- Frame of a wafer prealigner; 150 a year, clean air.
- Datum: chuck axis, x right, y rear; heights from the wafer's back. Millimetres.
- Prober: bears the underside at -23; low-head M8 from above at (-139,-134), (122,-134), (-58.5,38).
- Robot's hand: 7 free under the wafer, in the quarter right and rear of the axis.
- Chuck: 40.5 across, turning; its set screw at -17.5 is reached by key from 32.5° right of rear.
- Drive plate below: M4 at (-27.5,28), (54.5,-11.5), (49,-35.5), (36.5,-47.5), (12,-53); 4 mm dowels (-27,-23.5), (90,-60).
- Sensor insert from below: blade 6.1 wide along y=-41.5, x=-95 to -6.4; head 43×11.6 about x=-95; M4 (-21.5,-49.5), (-125,-44); dowels (-95,-52), (-45,-52).
- Bridge above: M4 (-115.5,35.5), (-115.5,-104.5), (-39.5,-104.5); dowels (-77.5,-104.5), (-115.5,20).
- Valve cover, flush: 44.5×69×6 about (-8.5,-96.5); the valve comes out under it.
- Lead bush: 9 mm at (-108,-62).
- Below: manifold M4 (-38,-73), (-38,-121); circuit board M3 (-105±46,-96±24); cable clamp M2.5 (-146,-59±4.75); M3 for cable ties.

Nearly everything locates on this plate, so it is one piece of 6061-T6, milled from above and then from below. At 150 a year that needs no tooling.

It is 19 thick: from the mounting face at -23 this puts the top 4 under the wafer. The hand needs 7, so a field to the right and rear is lowered by another 4.5, which gives 8.5.

A through recess of 59 leaves 9 round the chuck. A gap 15 wide opens it through the slanted edge for the key.

The M8 counterbores are 6.5 deep, so a 5 mm low head lies below the surface, with 12.5 of metal under it.

The slot is 6.5 wide, 0.2 clear of the blade on each side. The cover's pocket is 47 × 71.5 and 6 deep. Its opening is 3.5 narrower, which leaves a ledge under the cover's right side.

Dowel holes are reamed to 3.98 for a press fit, 10 deep.

CAD program (FreeCAD, mm):

```python
"""Base plate. Here z counts from its top face, which lies 4 under the wafer's back."""

import math

import FreeCAD as App
import Part
from FreeCAD import Vector

PITCH = {2.5: 0.45, 3: 0.5, 4: 0.7, 5: 0.8}
TAP_DEPTH = {2.5: 6, 3: 7.5, 4: 7.5, 5: 5.5}  # blind holes
DOWEL_DRILL = (3.8, 11.5)
DOWEL_PRESS = (3.98, 10)
BASE_T = 19
BASE_LEFT, BASE_RIGHT, BASE_FRONT, BASE_REAR = -170.5, 107, -139, 44
TAB_LEFT, TAB_REAR = -75, 50.5
LUG_FRONT, LUG_REAR, LUG_RIGHT, LUG_CHAMFER = -154.5, -122.5, 134, 6
RELIEF_LEFT, RELIEF_RIGHT, RELIEF_R, INSIDE_R = -111, 74, 4, 7
DIAGONAL, DIAGONAL_OFF = 32.5, 29  # the slanted edge's angle, and its distance from the axis
FIELD_R, FIELD_DEPTH = 30.5, 4.5  # the robot's hand sinks into this field
RECESS_D, RECESS_GAP = 59, 15
MOUNT_HOLES = [(-139, -134), (122, -134), (-58.5, 38)]  # the third is reached with the bridge lifted
MOUNT_D, MOUNT_MOUTH, MOUNT_CBORE, MOUNT_DEPTH = 9, 10, 18, 6.5  # ISO 273 medium, for the prober's low-head M8 bolts, DIN 7984
DECK_SCREWS = [(-27.5, 28), (54.5, -11.5), (49, -35.5), (36.5, -47.5), (12, -53)]  # the first two lie in the field
HOLE_MOUTH = 4.4
SLOT_Y, SLOT_W, SLOT_END, SLOT_R = -41.5, 6.5, -6, 1.6
WINDOW_AT, WINDOW_W, WINDOW_L, WINDOW_R = (-8.5, -96.5), 47, 71.5, 3.2
DECK_DOWELS = [(-27, -23.5), (90, -60)]
BRIDGE_LEFT, BRIDGE_RIGHT, BRIDGE_FRONT, BRIDGE_REAR = -120, -35, -109, 40
BAND_X = (BRIDGE_LEFT + BRIDGE_RIGHT) / 2
BRIDGE_INSET = 4.5
BRIDGE_SCREWS = [(BRIDGE_LEFT + BRIDGE_INSET, BRIDGE_REAR - BRIDGE_INSET),
                 (BRIDGE_LEFT + BRIDGE_INSET, BRIDGE_FRONT + BRIDGE_INSET),
                 (BRIDGE_RIGHT - BRIDGE_INSET, BRIDGE_FRONT + BRIDGE_INSET)]
BRIDGE_DOWELS = [(BAND_X, BRIDGE_FRONT + BRIDGE_INSET), (BRIDGE_LEFT + BRIDGE_INSET, 20)]  # it goes back in place after cleaning
LAMP_LEAD_AT = (-108, -62)
BUSH_SEAT = 9
CLAMP_PITCH = 9.5
BASE_CLAMP_AT = (-146, -59)
INSERT_SCREWS = [(-21.5, -49.5), (-125, -44)]
INSERT_DOWELS = [(-95, -52), (-45, -52)]
ARRAY_X = -95
HEAD_L = 48
HEAD_W = 12
HEAD_R = 3.5
COVER_T = 6
COVER_LEDGE = 3.5
MANIFOLD_SCREWS = [(-38, -73), (-38, -121)]
INTERFACE_AT, INTERFACE_L, INTERFACE_W, INTERFACE_INSET = (-105, -96), 100, 56, 4
INTERFACE_SCREWS = [(INTERFACE_AT[0] + i * (INTERFACE_L / 2 - INTERFACE_INSET), INTERFACE_AT[1] + j * (INTERFACE_W / 2 - INTERFACE_INSET))
                    for i in (-1, 1) for j in (-1, 1)]
TIE_MOUNTS = [(42, -98, -110), (31, -130, -165), (-38, -134, 180), (-43, -61, 180)]  # screw's x and y, and the way to the saddle
UP = Vector(0, 0, 1)
DOWN = Vector(0, 0, -1)


def bored(d, depth, at, way):
    return Part.makeCylinder(d / 2, depth, at, way)


def drilled(d, depth, at, way):
    tip = Part.makeCone(d / 2, 0, 0.3 * d, at + way * depth, way)
    return bored(d, depth, at, way).fuse(tip)


def tapped(d, at, way):
    drill = drilled(d - PITCH[d], TAP_DEPTH[d] + 3 * PITCH[d], at, way)
    return drill.fuse(bored(d, TAP_DEPTH[d], at, way))


def doweled(fit, at, way):
    return drilled(*DOWEL_DRILL, at, way).fuse(bored(*fit, at, way))


def countersunk(d, mouth, at):
    """A through hole with a 90 degree countersink."""
    return bored(d, BASE_T, at, DOWN).fuse(Part.makeCone(mouth / 2, 0, mouth / 2, at, DOWN))


def on_level(points, z):
    return [Vector(p[0], p[1], z) for p in points]


def clamp_screws(at):
    return [(at[0], at[1] + side * CLAMP_PITCH / 2) for side in (1, -1)]


def span(x0, x1, y0, y1, r, depth):
    """A rounded rectangle between its edges, from the top down to a depth."""
    box = Part.makeBox(x1 - x0, y1 - y0, depth, Vector(x0, y0, -depth))
    return box.makeFillet(r, [e for e in box.Edges if e.BoundBox.ZLength > depth / 2])


def centred(at, length, width, r, depth):
    return span(at[0] - length / 2, at[0] + length / 2, at[1] - width / 2, at[1] + width / 2, r, depth)


def corners(shape, points):
    """The upright edges at these points."""
    middles = on_level(points, -BASE_T / 2)
    return [e for e in shape.Edges if any((e.CenterOfMass - m).Length < 0.01 for m in middles)]


def slanted_edge(off):
    """Where a line along the diagonal, off from the axis, meets the right and the rear edge."""
    s, c = math.sin(math.radians(DIAGONAL)), math.cos(math.radians(DIAGONAL))
    return [(BASE_RIGHT, (off - BASE_RIGHT * s) / c), ((off - TAB_REAR * c) / s, TAB_REAR)]


relief = [(RELIEF_LEFT, BASE_FRONT), (RELIEF_RIGHT, BASE_FRONT)]
lug_root, tab_root = (BASE_RIGHT, LUG_REAR), (TAB_LEFT, BASE_REAR)
outline = [(BASE_LEFT, LUG_FRONT), (RELIEF_LEFT, LUG_FRONT), *relief, (RELIEF_RIGHT, LUG_FRONT),
           (LUG_RIGHT, LUG_FRONT), (LUG_RIGHT, LUG_REAR), lug_root, *slanted_edge(DIAGONAL_OFF),
           (TAB_LEFT, TAB_REAR), tab_root, (BASE_LEFT, BASE_REAR)]
plate = Part.Face(Part.makePolygon(on_level(outline + outline[:1], -BASE_T))).extrude(UP * BASE_T)
plate = plate.makeFillet(RELIEF_R, corners(plate, [*relief, tab_root]))
plate = plate.makeFillet(INSIDE_R, corners(plate, [lug_root]))
plate = plate.makeChamfer(LUG_CHAMFER, [e for e in plate.Edges
                                        if abs(e.CenterOfMass.z) < 0.01 and abs(e.CenterOfMass.y - LUG_FRONT) < 0.01])

# lowered field
plate = plate.cut(span(-FIELD_R, 2 * BASE_RIGHT, -FIELD_R, 2 * TAB_REAR, FIELD_R, FIELD_DEPTH))

# recess and its gap, window, sensor slot
gap = Part.makeBox(RECESS_GAP, RECESS_GAP, BASE_T,
                   Vector(-RECESS_GAP / 2, RECESS_D / 2 - RECESS_GAP / 2, -BASE_T))
openings = [
    bored(RECESS_D, BASE_T, Vector(0, 0, 0), DOWN),
    gap.rotated(Vector(0, 0, 0), UP, -DIAGONAL),
    centred((WINDOW_AT[0] - COVER_LEDGE / 2, WINDOW_AT[1]), WINDOW_W - COVER_LEDGE, WINDOW_L, WINDOW_R, BASE_T),
    span(ARRAY_X, SLOT_END, SLOT_Y - SLOT_W / 2, SLOT_Y + SLOT_W / 2, SLOT_R, BASE_T),
    centred((ARRAY_X, SLOT_Y), HEAD_L, HEAD_W, HEAD_R, BASE_T),
    bored(BUSH_SEAT, BASE_T, Vector(*LAMP_LEAD_AT, 0), DOWN),
]
for opening in openings:
    plate = plate.cut(opening)

# the cover's pocket
plate = plate.cut(centred(WINDOW_AT, WINDOW_W, WINDOW_L, WINDOW_R, COVER_T)).removeSplitter()

holes = [bored(MOUNT_CBORE, MOUNT_DEPTH, p, DOWN) for p in on_level(MOUNT_HOLES, 0)]
holes += [countersunk(MOUNT_D, MOUNT_MOUTH, p) for p in on_level(MOUNT_HOLES, -MOUNT_DEPTH)]
holes += [countersunk(4 - PITCH[4], HOLE_MOUTH, p)
          for p in on_level(DECK_SCREWS[:2], -FIELD_DEPTH) + on_level(DECK_SCREWS[2:], 0)]
holes += [countersunk(4, HOLE_MOUTH, p) for p in on_level(INSERT_SCREWS[:1], 0)]

# Tapped and dowel holes
holes += [bored(4, TAP_DEPTH[4], p, UP) for p in on_level(DECK_SCREWS, -BASE_T)]
holes += [tapped(4, p, DOWN) for p in on_level(BRIDGE_SCREWS, 0)]
holes += [tapped(4, p, UP) for p in on_level([*MANIFOLD_SCREWS, INSERT_SCREWS[1]], -BASE_T)]
holes += [tapped(3, p, UP) for p in on_level(INTERFACE_SCREWS + TIE_MOUNTS, -BASE_T)]
holes += [tapped(2.5, p, UP) for p in on_level(clamp_screws(BASE_CLAMP_AT), -BASE_T)]
holes += [doweled(DOWEL_PRESS, p, DOWN) for p in on_level(BRIDGE_DOWELS, 0)]
holes += [doweled(DOWEL_PRESS, p, UP) for p in on_level(DECK_DOWELS + INSERT_DOWELS, -BASE_T)]
for hole in holes:
    plate = plate.cut(hole)

result = plate.removeSplitter()
Part.show(result)
```
